- Ties the rear axle of a rock crawler to its skid and sets the axle's distance; two per vehicle, 400 a year.
- Each end turns on a 2.95 mm ball, 5.2 mm wide, clamped on a crosswise screw. The ball centres are 91.5 mm apart. A foot of 2.8 mm must pass through the eye; a 3.6 mm flange must not.
- A rubber ring on each side of the eye, 4 mm across and 1 mm thick, starts 1.2 mm from the ball's centre.
- At the skid, a wall stands 3.3 mm from the ball's centre.
- Seen from above, the link lies 9.7° off square to the screws.
- Rock clearance: from 30 to 60 mm behind the skid's ball, the underside stays at least 12 mm above the line through the balls.
- Loads: 4.2 N of vehicle weight at mid-length, and 8.5 N of push or pull from the drive.
- Wet grit and scraping.

Rock scrapes this link, so it is bare 304 stainless. It is cut from 1.5 mm sheet, which gives the arch at no extra cost. The eyes are cut small and reamed to 3 mm for the balls.

The strip is 3 mm deep and stands on edge, the stiff way for weight from below. Two bends of 25 mm radius lift its centreline 16 mm. The underside then clears the balls' line by at least 13 mm over the length asked.

The arch makes the push bend the link: 8.5 x 16 = 136 N mm. On a section modulus of 1.5 x 3² / 6 = 2.25 mm³ that is 60 MPa. The weight adds 43 MPa, and the sum is about half of the metal's yield.

The eyes are 5 mm across and 1.5 mm thick. Turned 9.7°, they reach 2.5 cos 9.7° + 0.75 sin 9.7° = 2.59 mm toward the skid's wall, which leaves 0.7 mm. Along the screw their rims reach 2.5 sin 9.7° + 0.75 cos 9.7° = 1.16 mm, but outside the rubber rings. The rings stand out furthest 1.5 mm from the screw's line, where the eyes' faces reach 0.75 / cos 9.7° + 1.5 tan 9.7° = 1.02 mm, which leaves the eyes nearly 0.2 mm. Blends of 2 mm radius join them to the strip.

The model, in CadQuery:

```python
"""Rear lower link. The origin is the skid's ball, x runs to the axle's ball, and -y is up on the vehicle."""

import math

import cadquery as cq

WHEELBASE, AXLE_HEIGHT = 160, 44
REAR_TILT = 8  # the rear worm's nose leans toward the rails
SKID_AT, SKID_ANGLE = (-24.1, 0, 43.3), 20
SKID_PIVOT_X, SKID_PIVOT_Y, SKID_PIVOT_Z = 7.5, 6.4, -2.5
LINK_T, LINK_W, EYE_D, EYE_BORE, EYE_BLEND_R = 1.5, 3, 5, 3, 2
knees, radius = [(27, -15), (62, -16.2)], 25  # the rear pair clears at full twist
EAR_AT = (7.8, 1.5)
REAR_EAR_Y = 21.7
SKID_PLACE = cq.Location(SKID_AT, (0, SKID_ANGLE, 0))


def spot(place, *point):
    return cq.Vector((place * cq.Location(point)).toTuple()[0])


REAR = cq.Location((WHEELBASE / 2, 0, AXLE_HEIGHT), (0, 0, 180)) * cq.Location((0, 0, 0), (0, REAR_TILT, 0))

LINK_ENDS = (
    spot(SKID_PLACE, SKID_PIVOT_X, SKID_PIVOT_Y, SKID_PIVOT_Z),
    spot(REAR, EAR_AT[0], -REAR_EAR_Y, EAR_AT[1]),
)


def span(ends):
    return (ends[1] - ends[0]).Length


length = span(LINK_ENDS)
eyes = [(0, 0), (length, 0)]


def is_neck(edge):
    c = edge.Center()
    return 0 < c.x < length and any(abs(math.hypot(c.x - x, c.y - y) - EYE_D / 2) < 0.01 for x, y in eyes)


path = cq.Wire.makePolygon([cq.Vector(x, y, 0) for x, y in (eyes[0], *knees, eyes[1])]).fillet(radius)
bar = cq.Workplane("XY").add(path).toPending().offset2D(LINK_W / 2).extrude(LINK_T / 2, both=True)
eye_discs = cq.Workplane("XY").pushPoints(eyes).circle(EYE_D / 2).extrude(LINK_T / 2, both=True)
bores = cq.Workplane("XY").pushPoints(eyes).circle(EYE_BORE / 2).extrude(LINK_T, both=True)

link = bar.union(eye_discs)
link = link.edges("|Z").filter(is_neck).fillet(EYE_BLEND_R)
link = link.cut(bores)

result = link
```
